The user closes a brace's chuck by screwing this part along the spindle by hand, which wedges two jaws on to the bit. It must also come right off for cleaning.

Datum: the start of the spindle's thread. Forward is positive.
- Thread: M24 x 1.5, from 0 to 57 mm; the last 4.5 mm taper at 20 degrees to the axis, down to 20.7 mm in diameter. Behind it the spindle is relieved to 21.7 mm for 4 mm, then 23 mm in diameter, back to a 25 mm washer at -17 mm.
- Jaws: in a slot in the spindle, from 34 mm forward. Shut, their backs are 17.4 mm across at 60 to 63 mm, then slope inward at 20 degrees to the axis for about 1.5 mm, and at 24 degrees from there on. Their tips reach 75.5 mm. Each moves 6.2 mm outward.
- The largest bit has an 11.1 mm square tang.
- Hand torque about 4 N m, in gloves. It must not work loose.
- With a bit in place, the thread should support the slotted spindle from outside.
- 4,000 a year; damp, sawdust.

Inside, the shape follows the jaws. A 20 degree cone matches the start of their slope and runs from a 16 mm mouth, which passes the tang's 15.7 mm diagonal, to a 30 mm chamber. The chamber holds the open jaws, 29.8 mm across.

The thread is 33.5 mm long. Shut, it ends just behind the slot. As the shell moves forward for a bigger bit, it closes round the slotted part and stops it spreading. The lead angle is 1.2 degrees, so the shell locks itself.

Outside, it is 27 mm in diameter over the thread and 34 mm over the chamber, with a diamond knurl on each for gloves. The wall round the thread is 1.5 mm, and about 1.15 mm at the knurl's root. It is thinnest just behind the thread, about 0.9 mm, where the knurl runs over the wider 24.5 mm bore.

It is turned from C45, 75.5 mm long. Cone and thread are bored from the rear in one chucking so that they share an axis. The nose is hardened against the jaws' rubbing, and the shell is nickel plated.

The model, in build123d:

```python
"""Shell. Z runs forward from its rear face, which lies at -8.5 mm from the brief's datum when the jaws are shut."""

from math import pi, radians, tan
from build123d import *

KNURL_PITCH, KNURL_HELIX, KNURL_DEPTH, KNURL_ROOT = 1.8, 35, 0.35, 0.1  # diamond knurl
THREAD_D = 24
SHELL_D = 34
WAIST_D = 27
FLARE_FROM = 35
FLARE_TO = 49
NOSE_FROM, NOSE_TO, NOSE_D = 62, 70.5, 29
SHELL_KNURLS = ((WAIST_D, 6, 19), (SHELL_D, 50.5, 61.3))
SHELL_L, TIP_D, MOUTH_D, MOUTH_L, CONE = 75.5, 20, 16, 2, 20  # the mouth passes a 7/16 inch square tang
SKIRT_D, SKIRT_L, NUT_END = 24.5, 8.5, 42  # with a bit in the jaws, the thread hoops the root of the spindle's prongs
CHAMBER_D, CHAMBER_FROM = 30, 49.5


def outline(*corners):
    """A face through corners (x, y); a third number rounds that corner."""
    with BuildSketch() as sketch:
        Polygon(*[c[:2] for c in corners], align=None)
        for x, y, radius in (c for c in corners if len(c) == 3):
            fillet(sketch.vertices().sort_by_distance((x, y, 0))[0], radius)
    return sketch.sketch


def diamond_knurl(part, d, start, end):
    """Sinks a band of the part to the knurl's root, and stands rows of diamonds on it."""
    count, root = round(pi * d / KNURL_PITCH), d / 2 - KNURL_DEPTH
    rows = round(2 * (end - start) * tan(radians(KNURL_HELIX)) / KNURL_PITCH)
    wide, long = pi * root / count, (end - start) / rows
    fill = 1 - KNURL_ROOT / wide
    with BuildPart() as diamond:
        for radius, size in ((root - 0.03, fill), (d / 2 - 0.02, fill - KNURL_DEPTH / wide)):
            with BuildSketch(Plane.YZ.offset(radius)):
                Polygon((-wide * size, 0), (0, -long * size), (wide * size, 0), (0, long * size))
        loft(ruled=True)
    with BuildPart() as knurled:
        add(part)
        with BuildSketch(Plane.XY.offset(start)):
            Circle(d)
            Circle(root, mode=Mode.SUBTRACT)
        extrude(amount=end - start, mode=Mode.SUBTRACT)
        with Locations([Pos(0, 0, start + row * long) * Rot(0, 0, row * 180 / count) for row in range(rows + 1)]), PolarLocations(0, count, 90 / count):
            add(diamond.part)
    return knurled.part


def shell_blank():
    waist, full, mouth, chamber = WAIST_D / 2, SHELL_D / 2, MOUTH_D / 2, CHAMBER_D / 2
    throat = SHELL_L - MOUTH_L
    with BuildPart() as shell:
        with BuildSketch(Plane.XZ):
            add(outline((SKIRT_D / 2, 0), (waist, 0, 0.5), (waist, FLARE_FROM, 60), (full, FLARE_TO, 10), (full, NOSE_FROM), (NOSE_D / 2, NOSE_TO, 3),
                        (TIP_D / 2, SHELL_L, 2), (mouth, SHELL_L), (mouth, throat), (chamber, throat - (chamber - mouth) / tan(radians(CONE))), (chamber, CHAMBER_FROM),
                        (SKIRT_D / 2, NUT_END), (THREAD_D / 2, NUT_END), (THREAD_D / 2, SKIRT_L), (SKIRT_D / 2, SKIRT_L - (SKIRT_D - THREAD_D) / 2)))
        revolve(axis=Axis.Z)
    return shell.part


shell = shell_blank()
for band in SHELL_KNURLS:
    shell = diamond_knurl(shell, *band)

result = shell
```
